- Lets one hand carry a candle holder between forefinger and thumb, without it tipping.
- Measure from the holder's axis and the table top.
- It is fixed to the outside of a dished pan of 0.8 mm sheet. The wall there slopes outward at 55 degrees and is conical; its outer face is 55.9 mm from the axis at 6.7 mm height.
- Two 2.5 mm rivets pass through the wall at that height, square to it and 17.3 mm apart (18 degrees of arc).
- The pan's rim overhangs this place. Its edge is at 62.5 mm radius and reaches 14.6 mm height.
- Loads: 20 N downward anywhere that the thumb presses, and in carrying 2.7 N on the holder's axis.
- Room: up to 100 mm from the axis, and clear of the table.
- Bare skin touches it all over, and it is in full view.
- Yearly need: 20,000.

A finger, a thumb and a sloping wall each want a different form, so one casting joins them: gravity die cast brass CC754S, parted in the ring's plane.

The ring is 24 mm outside with an 18 mm opening. The thumb pad above it, 15.5 x 14 mm, lets the hand resist the tipping moment. The neck drops outside the rim, then turns in beneath it. At its thinnest it is about 3 mm by 4.4 mm. With 20 N on the pad's inner end, 12.5 mm away, it sees 250 N·mm, or about 42 MPa.

The cross foot is 2.5 mm thick and about 25 mm wide, so the two rivets stop any swivelling. Their 2.7 mm holes lie 3.75 mm from its ends, 1.5 rivet diameters.

Faces have 3 degrees of draft, and the ring's bore 5. The dies can't form the foot's hollow, so it is cast with at least 0.3 mm of stock and machined to a 68.3 mm radius. The pan's wall starts to bend out into the rim at 9.5 mm height, and the upper edge of a plain hollow would run 0.2 mm into that bend near the rivets and hold the foot off its seat. So the hollow is machined with a 20 degree flare, from 2.8 mm above its middle. Near the rivets this takes 0.4 mm off the edge, which then clears the bend by 0.2 mm. The flare is shallow because a 1 mm chamfer at 45 degrees would nick the neck.

CAD program (FreeCAD, mm):

```python
"""Handle, about the middle of its ring; RING_AT is that point from the holder's axis and the table top."""

from math import cos, radians, sin, sqrt, tan
import FreeCAD as App
import Part
from FreeCAD import Vector

SHEET = 0.8  # the pan's
FLOOR_R = 51
WALL_ANGLE = 55
RING_AT = Vector(67.5, 0, 28.5)
RING_D, RING_HOLE, RING_W, RING_EDGE, RING_BLEND = 24, 18, 4.4, 0.7, 2
DRAFT, HOLE_DRAFT, RIDGE_R = 3, 5, 3  # the dies part in the ring's plane and leave a faint ridge on the pad
NECK = [(-4.5, -8, 0), (-3.5, -15.3, 1.5), (-8.7, -18.8, 3), (-14.5, -27, 0.9), (-3, -20.3, 8), (0.3, -14.5, 8), (7, -9, 0)]  # lower half
SPUR = [(6, -8, 0), (20, -12, 1.4), (10, -2, 0)]
GUSSET = [(-5, 10, 0), (-13, 8.5, 1.1), (-11, -3, 0)]  # carries the thumb pad
PAD_AT, PAD_TILT = Vector(-7, 0, 10), 14
PAD_L, PAD_W, PAD_CORNER, PAD_T = 15.5, 14, 5.5, 3.8
PAD_CROWN_R, PAD_BELLY_R, PAD_EDGE = 50, 21, 1
FOOT_T, FOOT_END, FOOT_CORNER, FOOT_EDGE, FOOT_STOCK = 2.5, 7.5, 3.5, 0.8, 0.3  # cross foot under the pan's wall
FLARE_UP, FLARE_ANGLE = 2.8, 20  # from here above its middle the foot's hollow flares, clear of the bend below the pan's rim
RIVET_HOLE = 2.7
RIVET_UP = 8
RIVET_SPREAD = 18  # degrees apart
LEAN = tan(radians(DRAFT))
ORIGIN, X, Y, Z = Vector(0, 0, 0), Vector(1, 0, 0), Vector(0, 1, 0), Vector(0, 0, 1)
UP_WALL = Vector(cos(radians(WALL_ANGLE)), 0, sin(radians(WALL_ANGLE)))
INWARD = Vector(-sin(radians(WALL_ANGLE)), 0, cos(radians(WALL_ANGLE)))
WALL = Vector(FLOOR_R, 0, SHEET / 2) + UP_WALL * RIVET_UP + INWARD * (SHEET / 2)
SEAT = WALL - INWARD * SHEET - RING_AT  # middle of the foot's hollow face
SEAT_R = (SEAT.x + RING_AT.x) / sin(radians(WALL_ANGLE))
RIVET_PITCH = 2 * WALL.x * sin(radians(RIVET_SPREAD / 2))


def polygon_face(points):
    """A flat face within straight lines through the points."""
    return Part.Face(Part.makePolygon(points + [points[0]]))


def is_upright(edge):
    """Whether an edge runs along Z."""
    return abs(edge.tangentAt(edge.FirstParameter).z) > 0.9


def rounded(corners, height):
    """A block on the XY plane, its outline through corners given as x, y and radius."""
    block = polygon_face([Vector(x, y, 0) for x, y, _ in corners]).extrude(Vector(0, 0, height))
    for x, y, radius in corners:
        if radius:
            middle = Vector(x, y, height / 2)
            corner = min(block.Edges, key=lambda e: (e.CenterOfMass - middle).Length)
            block = block.makeFillet(radius, [corner])
    return block


def crown(radius, reach):
    """A round bar along X below the origin; its top is a faint ridge, which keeps the draft right up to the parting."""
    x, y = radius * sin(radians(DRAFT)), radius * (cos(radians(DRAFT)) - 1)
    top = y + x * LEAN
    ridge_x = RIDGE_R * sin(radians(DRAFT))
    ridge_y = top - ridge_x * LEAN
    left, right = Vector(-reach, -x, y), Vector(-reach, x, y)
    ridge_left, ridge_right = Vector(-reach, -ridge_x, ridge_y), Vector(-reach, ridge_x, ridge_y)
    ridge_top = Vector(-reach, 0, top + RIDGE_R - RIDGE_R / cos(radians(DRAFT)))
    outline = Part.Wire([
        Part.LineSegment(left, ridge_left).toShape(),
        Part.Arc(ridge_left, ridge_top, ridge_right).toShape(),
        Part.LineSegment(ridge_right, right).toShape(),
        Part.Arc(right, Vector(-reach, 0, -2 * radius), left).toShape(),
    ])
    return Part.Face(outline).extrude(Vector(2 * reach, 0, 0))


def drafted_plan(waist, reach, corner, height):
    """A round-cornered block that narrows from its waist on the parting to both sides."""
    end = waist - reach * LEAN
    plan = [
        (waist, 0, RIDGE_R), (end, reach, corner), (-end, reach, corner),
        (-waist, 0, RIDGE_R), (-end, -reach, corner), (end, -reach, corner),
    ]
    return rounded(plan, 2 * height).translated(Vector(0, 0, -height))


def rim_edges(plate):
    """The upper and lower edges of a plate's upright sides."""
    edges = []
    for face in plate.Faces:
        u0, u1, v0, v1 = face.ParameterRange
        if abs(face.normalAt((u0 + u1) / 2, (v0 + v1) / 2).z) < 0.01:
            edges += [edge for edge in face.Edges if not is_upright(edge)]
    return edges


def thumb_pad():
    """A round-cornered plate, crowned above and bellied below, so that it leaves the dies."""
    top = crown(PAD_CROWN_R, PAD_L).translated(Vector(0, 0, PAD_T / 2))
    belly = crown(PAD_BELLY_R, PAD_L).rotated(ORIGIN, X, 180).translated(Vector(0, 0, -PAD_T / 2))
    pad = drafted_plan(PAD_L / 2, PAD_W / 2, PAD_CORNER, PAD_T).common(top).common(belly)
    return pad.makeFillet(PAD_EDGE, rim_edges(pad))


def foot_casting():
    """The foot with stock on its face, whose hollow the dies can't form."""
    reach = (RIVET_PITCH + FOOT_END) / 2
    face = SEAT_R - sqrt(SEAT_R**2 - reach**2) + FOOT_STOCK
    back = crown(SEAT_R + FOOT_T, FOOT_END).rotated(ORIGIN, X, 180).translated(Vector(0, 0, -FOOT_T))
    foot = drafted_plan(FOOT_END / 2 + reach * LEAN, reach, FOOT_CORNER, FOOT_END).common(back)
    foot = foot.makeFillet(FOOT_EDGE, [edge for edge in rim_edges(foot) if edge.CenterOfMass.z < 0])
    under_face = polygon_face([
        Vector(-FOOT_END, y, z)
        for y, z in [
            (-2 * reach, -FOOT_END), (2 * reach, -FOOT_END), (2 * reach, face - reach * LEAN),
            (0, face + reach * LEAN), (-2 * reach, face - reach * LEAN),
        ]
    ]).extrude(Vector(2 * FOOT_END, 0, 0))
    foot = foot.common(under_face)
    return foot.rotated(ORIGIN, Y, -WALL_ANGLE).translated(SEAT)


def handle_casting():
    """Ring with neck, spur and gusset, the thumb pad and the foot, as they leave the dies."""
    # turned so that the disc's seam lies within the neck
    plate = Part.makeCylinder(RING_D / 2, RING_W).rotated(ORIGIN, Z, -90)
    plate = plate.multiFuse([rounded(corners, RING_W) for corners in (NECK, SPUR, GUSSET)]).removeSplitter()
    junctions = [
        e for e in plate.Edges
        if is_upright(e) and Vector(e.CenterOfMass.x, e.CenterOfMass.y, 0).Length < RING_D / 2 + 0.01
    ]
    plate = plate.makeFillet(RING_BLEND, junctions)
    outline = min(plate.Faces, key=lambda f: f.CenterOfMass.z).OuterWire

    # widest at the parting, drafted to both sides, then stood up in the XZ plane
    narrow = outline.makeOffset2D(-RING_W / 2 * LEAN).Wires[0]
    lower = narrow.translated(Vector(0, 0, -RING_W / 2))
    upper = narrow.translated(Vector(0, 0, RING_W / 2))
    ring = Part.makeLoft([lower, outline, upper], True, True).rotated(ORIGIN, X, 90)

    mouth = RING_HOLE / 2 + RING_W / 2 * tan(radians(HOLE_DRAFT))
    hole = polygon_face([
        Vector(0, -RING_W / 2, 0), Vector(mouth, -RING_W / 2, 0), Vector(RING_HOLE / 2, 0, 0),
        Vector(mouth, RING_W / 2, 0), Vector(0, RING_W / 2, 0),
    ]).revolve(ORIGIN, Y, 360)
    ring = ring.cut(hole)
    flats = [f for f in ring.Faces if abs(abs(f.CenterOfMass.y) - RING_W / 2) < 0.01]
    ring = ring.makeFillet(RING_EDGE, [edge for flat in flats for edge in flat.Edges])

    pad = thumb_pad().rotated(ORIGIN, Y, -PAD_TILT).translated(PAD_AT)
    return ring.fuse(pad).fuse(foot_casting())


# hollowed to the pan's wall, with a flare at the top that stays above the neck
end = 0.75 * FOOT_END
flare_r = SEAT_R + (end - FLARE_UP) * tan(radians(FLARE_ANGLE))
hollow_at = SEAT + INWARD * SEAT_R
hollow = polygon_face([
    hollow_at + INWARD * r + UP_WALL * up
    for r, up in [(0, -end), (SEAT_R, -end), (SEAT_R, FLARE_UP), (flare_r, end), (0, end)]
]).revolve(hollow_at, UP_WALL, 360)
handle = handle_casting().cut(hollow)

rivet_hole = Part.makeCylinder(RIVET_HOLE / 2, 2 * FOOT_T, WALL, INWARD * -1)
for side in (1, -1):
    handle = handle.cut(rivet_hole.rotated(ORIGIN, Z, side * RIVET_SPREAD / 2).translated(RING_AT * -1))

result = handle
Part.show(result)
```
